The fastest plastic gear in a hobby servo sits between the motor pinion and the next wheel, both on the same side of it. All heights are in mm from its lower face.

- Turns freely on a fixed ø1.5 hardened pin, between a fixed face at −0.12 and another gear's face at 3.5. A fixed deck lies at −0.4.
- Motor pinion: brass, 10 teeth, module 0.3, 20°, shift +0.4, centres 9.0, height −0.35 to 1.45. Reduction 5 : 1; 1.7 N at stall.
- Next wheel: 49 teeth, module 0.3, 20°, shift −0.5, centres 9.0, height 1.4–3.1; 6 N at stall.
- Nearest fixed wall: 7.8 from the axis.
- Speed about 2,800 rpm, greased. The motor has no torque to spare for a tight mesh.
- 100,000 a year.

Speed matters more than strength here, so I use acetal, which runs well on steel and brass. Injection moulding forms both tooth sets in one piece and keeps them concentric.

The wheel has 50 teeth and is 15.36 mm across, just inside the 7.8 mm wall. It is only 1.0 mm thick, because the next wheel starts at 1.4 and 1.7 N needs no more face. Above it an 11-tooth pinion, 4.2 mm across, runs up to 3.38, which leaves 0.12 mm of play at each end.

The wheel's teeth are thinned for 0.06 mm of backlash, so a slightly eccentric moulding doesn't brake the motor. The 1.53 mm bore is 3.1 mm long besides its lead-in. Tilt at the rim is then about 0.03 / 3.1 x 7.7 = 0.07 mm, well inside the 0.4 mm gap to the deck.

The model, in CadQuery:

```python
"""First gear."""

import math
import cadquery as cq

MESH_1 = (0.3, 10, 50, 0.4, 20, 0.06)
MESH_2 = (0.3, 11, 49, 0.5, 20, 0.03)
FIT = 0.03
END_PLAY = 0.12
PASSING = 0.4
LEAD_IN = 0.3
FIRST_Z = 23.8
FIRST_FACE = 1
SECOND_FACE = 1.7
SECOND_Z = FIRST_Z + FIRST_FACE + PASSING
THIRD_Z = SECOND_Z + SECOND_FACE + PASSING
FIRST_H = THIRD_Z - END_PLAY - FIRST_Z
CENTRE_PIN_D = 1.5
FIRST_GATES = (3, 0.2)
DIMPLE_D = 1.5


def tip_radius(mesh, wheel=True):
    module, pinion, teeth, shift = mesh[:4]
    return module * (teeth / 2 + 1 - shift if wheel else pinion / 2 + 1 + shift)


def polar(radius, angle):
    return radius * math.cos(angle), radius * math.sin(angle)


def gear_outline(mesh, wheel, toward, z=0):
    """Involute teeth. A pinion points a tooth at its mate, a wheel a gap."""
    module, count, shift = mesh[0], mesh[2 if wheel else 1], -mesh[3] if wheel else mesh[3]
    alpha, pitch = math.radians(mesh[4]), 2 * math.pi / count
    tip, base = tip_radius(mesh, wheel), module * count / 2 * math.cos(alpha)
    root = tip - 2.25 * module
    thickness = math.pi / 2 + 2 * shift * math.tan(alpha) - mesh[5] / module * wheel

    def half(radius):
        roll = math.acos(min(base / radius, 1))
        return thickness / count + math.tan(alpha) - alpha - math.tan(roll) + roll

    def sag(radius):
        """Depth of the round that spans the gap at this radius, tangent to both flanks."""
        gap = pitch / 2 - half(radius)
        slope = gap + math.acos(min(base / radius, 1))
        return radius * (1 - math.cos(gap) + math.sin(gap) * (1 - math.sin(slope)) / math.cos(slope))

    foot = root
    for _ in range(12):  # where the full round of the root meets the flank
        foot = root + sag(foot)
    radii = [foot + (tip - foot) * share for share in (0, 0.1, 0.3, 0.6, 1)]
    first = math.radians(toward) + pitch * wheel / 2

    outline = cq.Workplane("XY", origin=(0, 0, z)).moveTo(*polar(foot, first - half(foot)))
    for k in range(count):
        middle = first + k * pitch
        outline = (
            outline
            .spline([polar(r, middle - half(r)) for r in radii[1:]], includeCurrent=True)
            .threePointArc(polar(tip, middle), polar(tip, middle + half(tip)))
            .spline([polar(r, middle + half(r)) for r in radii[-2::-1]], includeCurrent=True)
            .threePointArc(polar(root, middle + pitch / 2), polar(foot, middle + pitch - half(foot)))
        )
    return outline.close()


def running_bore(diameter, start, end):
    """A gear's bore, with a lead-in at the end that meets its pin first."""
    radius = diameter / 2
    return (
        cq.Workplane("XZ")
        .polyline([(0, start), (radius + LEAD_IN, start), (radius, start + LEAD_IN), (radius, end), (0, end)])
        .close()
        .revolve(360, (0, 0), (0, 1))
    )


def gate_dimples(radius, depth):
    dimple = cq.Solid.makeCone(DIMPLE_D / 2, DIMPLE_D / 2 - depth / 2, depth)
    return cq.Workplane("XY").polarArray(radius, 90, 360, 3).eachpoint(lambda loc: dimple.moved(loc))


def make_first_gear():
    wheel = gear_outline(MESH_1, True, 270).extrude(FIRST_FACE)
    pinion = gear_outline(MESH_2, False, 270, FIRST_FACE).extrude(FIRST_H - FIRST_FACE)
    return (
        wheel.union(pinion)
        .cut(running_bore(CENTRE_PIN_D + FIT, 0, FIRST_H))
        .cut(gate_dimples(*FIRST_GATES))
    )


result = make_first_gear()
```
